To strike a gong, a clock's hammer is raised by an arm on its hub. Take the hub's axis as datum, x to the right and y up, as seen from behind the clock. The arm is fixed in a 1.5 mm socket that points straight up, from 3.0 to 6.5 mm above the axis. A frame pillar with a spring's loop round it stands directly above, its underside at y = 22.6. The lifting piece is a nearly upright 1.5 mm wire in a parallel plane, 3.5 mm nearer the dial. It meets the arm near x = 35, y = 32 and pushes it up and to the left by some 4.5 mm. The hammer's weight has a moment of about 7.5 N·mm. Both planes can shift by a few tenths of a millimetre. 40,000 a year.

The lifting wire is nearly upright, so it pushes the arm almost level, along a line 35 mm from the hub's axis. The hammer's weight puts only 7.5/35 = 0.21 N on the contact. A bent wire is ample, and 1.5 mm C45 fits the socket.

The wire rises from the hub to 16.4 mm and then turns right, which takes it under the pillar with more than 5 mm to spare. It runs across to x = 32, climbs to the lifting point, and there turns toward the dial for 5.5 mm. This last leg crosses the lifting wire's plane, so the two wires meet crosswise. The lifter bears on its straight part, with more than 1 mm of wire beyond it and 0.5 mm before the bend, which covers the sideways shift.

The bends have radii of 2.25 mm, one and a half wire diameters, and 5 mm at the wide corner, with straights between them for the bender's grip. The inner end stops 0.2 mm short of the socket's bottom. Blackening protects the steel.

The part in CadQuery (millimetres):

```python
"""Hammer tail."""

import math

import cadquery as cq


def seen_from(origin, points):
    """Places in the clock's frame as points measured from origin, here the hub's axis."""
    return [cq.Vector(*p) - cq.Vector(*origin) for p in points]


def bend(before, corner, after, radius):
    """Start, middle and end of the arc that rounds a corner of the wire."""
    u = (before - corner).normalized()
    v = (after - corner).normalized()
    half = u.getAngle(v) / 2
    setback = radius / math.tan(half)
    middle = corner + (u + v).normalized() * (radius / math.sin(half) - radius)
    return corner + u * setback, middle, corner + v * setback


WIRE = 1.5
BEND = 2.25
HAMMER_AT = (-34.7, 17.6)
TAIL_AT = (0.7, 50)
HUB_D = 13
HUB_SOCKET = 3.5
TAIL_POINTS = [
    cq.Vector(0, HUB_D / 2 - HUB_SOCKET + 0.2),
    *seen_from(HAMMER_AT, [(HAMMER_AT[0], 34), (-2.5, 37.4), TAIL_AT, (*TAIL_AT, -5.5)]),
]

edges = []
start = TAIL_POINTS[0]
for before, corner, after, radius in zip(TAIL_POINTS, TAIL_POINTS[1:], TAIL_POINTS[2:], [BEND, 5, BEND]):
    a, middle, b = bend(before, corner, after, radius)
    edges += [cq.Edge.makeLine(start, a), cq.Edge.makeThreePointArc(a, middle, b)]
    start = b
edges.append(cq.Edge.makeLine(start, TAIL_POINTS[-1]))
path = cq.Wire.assembleEdges(edges)

result = cq.Workplane("XZ", origin=TAIL_POINTS[0].toTuple()).circle(WIRE / 2).sweep(path)
```
